A hand truck with a lifting fork stands upright on two wheels and, in front, on two of these supports.

Distances run forward from the front face of the mast's upright, and up from the floor.
- The upright is a 6061 aluminium box, 30 mm wide, with a 9 mm slit down this face. The support starts here and lies on the floor.
- A 6 mm aluminium plate joins its outer side, up to 125 mm forward.
- The wheels touch the floor 81 mm behind the face. Truck and 200 kg payload press forward with 680 N m about that line, shared by two supports.
- The payload's middle is 253 mm forward; reach at least 400 mm.
- The fork comes down to 50 mm above the floor or lower, onto a rubber stop 15 mm high with an M6 × 18 stud, 65 mm forward.
- The frame can't be heat treated after joining.
- 120 a year.

The floor may touch only the tip, so the support is a cantilever. At 445 mm long, each tip carries 680 / (2 × 0.526) = 646 N. The weakest place is where the side plate ends, 320 mm from the tip, because the weld softens the metal there.

A 30 × 30 × 4 box in 6061-T6 has a section modulus of 3,199 mm³, so it sees 207 N m / 3,199 mm³ = 65 MPa. Beside a weld this alloy keeps about 110. The box matches the upright's 30 mm width, so the outer faces are flush for the plate.

It is sawn square and drilled once: a 9 mm hole through the top wall, 65 mm from the upright, for an M6 blind rivet nut. The 4 mm wall suits the nut's grip, and the hollow leaves room for the stud. With the nut's 1.5 mm flange, the fork stops at 30 + 1.5 + 15 = 46.5 mm.

The model, in FreeCAD:

```python
"""Foot. z runs forward from the upright's front face, y up from the tube's middle, which lies 15 above the floor."""

import FreeCAD as App
import Part
from FreeCAD import Vector

BACK = Vector(0, -1, 0)
UPRIGHT_D = 50
FOOT, FOOT_WALL, FOOT_L = 30, 4, 445  # also the shelf arms' section; 64 MPa beside the welds at the rated load
BUFFER_Y = 90
RIVET_NUT_HOLE = 9


def box_section(w, h, wall, length):
    outer = Part.makeBox(w, h, length, Vector(-w / 2, -h / 2, 0))
    inner = Part.makeBox(w - 2 * wall, h - 2 * wall, length, Vector(-w / 2 + wall, -h / 2 + wall, 0))
    return outer.cut(inner)


tube = box_section(FOOT, FOOT, FOOT_WALL, FOOT_L)
hole = Part.makeCylinder(RIVET_NUT_HOLE / 2, 6, Vector(0, FOOT / 2, BUFFER_Y - UPRIGHT_D / 2), BACK)

result = tube.cut(hole)
Part.show(result)
```
